We need the first pinion of a servo's gear train, the one on the motor's shaft. Heights are from the motor's front face.

The shaft is Ø2 and 6.6 mm long, knurled to Ø2.03 from 3.5 to 6.2 mm. The pinion drives a brass wheel of 56 teeth, module 0.4, 20°, profile shift −0.3, whose axis is 13.6 mm away and whose teeth lie between 4.1 and 5.9 mm. Motor and pinion go in together from below, through a hole that narrows to Ø6.6 at 7.1 mm, where it is closed.

It turns at up to 11,400 rpm in both directions, in grease, and carries 18 mN·m when the servo stalls. Quantity: 10,000 a year.

A centre distance of 13.6 mm at module 0.4 leaves 68 teeth for the pair, so the pinion has 12. Unshifted, that few would be undercut; a shift of +0.3 avoids it and matches the wheel's −0.3. The tips come to Ø5.84, which passes the 6.6 mm hole.

At stall the teeth carry 18 / 2.4 = 7.5 N, little enough for brass. Free-cutting C360 is turned, reamed and hobbed with no hardening afterwards.

The pinion is 3 mm wide against a 1.8 mm wheel. It overlaps the wheel by 0.6 mm on both sides, so the full face stays in mesh if the pinion is pressed on a little high or low. The Ø2 bore grips the shaft's 2.03 mm knurl and still leaves about 1 mm of brass under the teeth. Chamfers of 0.3 mm at both ends of the bore start the press, whichever way round it is fed.

CAD program (FreeCAD, mm):

```python
"""Motor pinion. z = 0 is its lower end, 3.5 mm above the motor's front face."""

import math
import FreeCAD as App
import Part
from FreeCAD import Vector

LEAD_IN = 0.3
STAGE_1 = (0.4, 12, 56, 0.3)
BACKLASH, PRESSURE_ANGLE = 0.03, 20
TOPPING_SHIFT = 0.35  # a shift beyond this raises the tips no further; this pinion's 0.3 is below it
MOTOR_PINION_W = 3
MOTOR_PINION_BORE = 2


def pinion_of(stage):
    """Module, teeth and profile shift."""
    return stage[0], stage[1], stage[3]


def tip_d(module, teeth, shift):
    return module * (teeth + 2 + 2 * min(shift, TOPPING_SHIFT))


def teeth_outline(module, teeth, shift):
    """Involute spur teeth, with a tooth on +X."""
    alpha, pitch_r = math.radians(PRESSURE_ANGLE), module * teeth / 2
    base_r, root_r, tip_r = pitch_r * math.cos(alpha), pitch_r - module * (1.25 - shift), tip_d(module, teeth, shift) / 2
    thickness = module * (math.pi / 2 + 2 * shift * math.tan(alpha)) - BACKLASH
    start_r, step = max(base_r, root_r), 2 * math.pi / teeth

    def flank(r, k, side):
        roll = math.acos(min(base_r / r, 1))
        turn = k * step + side * (thickness / (2 * pitch_r) + math.tan(alpha) - alpha - math.tan(roll) + roll)
        return Vector(r * math.cos(turn), r * math.sin(turn), 0)

    edges = []
    for k in range(teeth):
        for side in (-1, 1):
            if start_r > root_r:
                edges.append(Part.LineSegment(flank(root_r, k, side), flank(start_r, k, side)).toShape())
            edges.append(Part.Arc(*[flank(r, k, side) for r in (start_r, (start_r + tip_r) / 2, tip_r)]).toShape())
        edges.append(Part.Arc(flank(tip_r, k, -1), flank(tip_r, k, 0), flank(tip_r, k, 1)).toShape())
        edges.append(Part.Arc(flank(root_r, k, 1), flank(root_r, k + 0.5, 0), flank(root_r, k + 1, -1)).toShape())
    return Part.Face(Part.Wire(Part.sortEdges(edges)[0]))


gear = teeth_outline(*pinion_of(STAGE_1)).extrude(Vector(0, 0, MOTOR_PINION_W))
gear = gear.cut(Part.makeCylinder(MOTOR_PINION_BORE / 2, MOTOR_PINION_W))
gear = gear.makeChamfer(LEAD_IN, [e for e in gear.Edges if e.isClosed()])

result = gear
Part.show(result)
```
